This part holds the stator of a hollow joint motor (3.1 N m rated) true to its shaft and carries a 4 N m brake behind it. All positions run rearward from the mounting face on the gear's rear plate, which offers a 102.04 mm pilot 4 mm long and twelve M6 screws on a 120 mm circle from 15°: the stator, 102 mm across, lies from 12.2 to 33.2 mm with windings 5 mm longer at each end, a 35 x 47 x 7 mm ball bearing from 40.7 to 47.7 mm, and the brake, 70 mm across with four M3 screws on a 60 mm circle from 45°, starts at 47.7 mm. A spring pushes the bearing toward the brake with 230 N, three motor leads must get out at the rear windings through a push-in rubber bush made for a 9 mm hole, heat must leave the stator, and 600 are made a year.

Stator, pilot and bearing have to be concentric, or the air gap closes on one side. A cup turned in 6061-T6 gives all three from one blank, and aluminium takes the stator's heat outward.

The stator is bonded into a bore with 0.025 mm of room all round, against a 1.2 mm step. The same bore fits over the pilot, so no second fit adds its error. The wall outside is 2.8 mm, and a 4 mm flange takes the M6 screws.

The rear bearing sits in the floor, between a shoulder and the brake's face. The brake thus takes the spring's push and no extra retainer is needed. A 70 mm step, 2 mm high, stands behind the floor so that a cover can centre on frame and brake together. The brake's M3 threads go right through 8.5 mm of floor. One 9 mm side hole lets the leads out beside the windings.

The model, in OpenSCAD:

```openscad
// Large motor frame.

$fn = 192;
eps = 0.01;

BOND = 0.025;
LEAD_IN = 0.4;
SNUG = 0.005;
FLANGE = 4;
WAVE_HEIGHT = 1.2;
BRAKE_PILOT = 2;
LEAD_HOLE = 9;
LEAD_DEPTH = 5;

gear_outer = 135;
motor_outer = 102;
motor_stack = 21;
motor_winding = 5;
neck = 3;
brake_outer = 70;
ball_outer = 47;
ball_width = 7;
shaft_seal_width = 4;

// circles of screws: hole diameter, count, r, start
spline = [6.6, 12, 60, 15];
hold = [3, 4, 30, 45];

// z runs rearward from the joint's front end, where two links meet; the motor's leads leave toward -x.
spline_end = 81;
spring_z = spline_end + shaft_seal_width + 1;
front_ball_z = spring_z + WAVE_HEIGHT;
stack_z = front_ball_z + ball_width + neck;
stack_end = stack_z + motor_stack;
floor_z = stack_end + motor_winding + 1;
rear_ball_z = floor_z + 1.5;
brake_z = rear_ball_z + ball_width;
frame_r = motor_outer / 2 + 2.8;
lead_z = stack_end + motor_winding / 2;

// The point at a distance from one corner toward another.
function toward(here, other, distance) =
    here + (other - here) * distance / norm(other - here);

function corner(section, i) =
    let (p = section[i % len(section)]) [p[0], p[1]];

// The corners [r, z] of a section; a third number chamfers that corner.
function chamfered(section) = [
    for (i = [0 : len(section) - 1])
        let (
            here = corner(section, i),
            before = corner(section, i + len(section) - 1),
            after = corner(section, i + 1),
            size = section[i][2]
        )
        each len(section[i]) > 2
            ? [toward(here, before, size), toward(here, after, size)]
            : [here]
];

// Through holes on a circle of screws, from z up to z + depth.
module drill(ring, z, depth) {
    for (k = [0 : ring[1] - 1])
        rotate([0, 0, ring[3] + k * 360 / ring[1]])
            translate([ring[2], 0, z - eps])
                cylinder(d = ring[0], h = depth + 2 * eps);
}

// Where the phase leads leave the motor frame.
module lead_way() {
    translate([-frame_r - eps, 0, lead_z])
        rotate([0, 90, 0])
            cylinder(d = LEAD_HOLE, h = LEAD_DEPTH + eps);
}

// A cup for the bonded stator. The rear bearing, which locates the shaft, lies between a shoulder in its floor and the brake.
// The mounting face lies at z = 85, and z runs rearward.
module motor_frame() {
    z = spline_end + FLANGE;
    r = gear_outer / 2;
    bore = motor_outer / 2 + BOND;
    wall = frame_r;
    back = brake_z - BRAKE_PILOT;
    seat = ball_outer / 2 + SNUG;
    shoulder = ball_outer / 2 - 2;

    section = [
        [bore, z, LEAD_IN],
        [r, z, LEAD_IN],
        [r, z + FLANGE, LEAD_IN],
        [wall, z + FLANGE],
        [wall, back, 1],
        [brake_outer / 2, back],
        [brake_outer / 2, brake_z, 0.3],
        [seat, brake_z, LEAD_IN],
        [seat, rear_ball_z],
        [shoulder, rear_ball_z],
        [shoulder, floor_z],
        [bore - 1.2, floor_z],
        [bore - 1.2, stack_end],
        [bore, stack_end]
    ];

    difference() {
        rotate_extrude()
            polygon(chamfered(section));
        drill(spline, z, FLANGE);
        drill(hold, floor_z, brake_z - floor_z);
        lead_way();
    }
}

motor_frame();
```
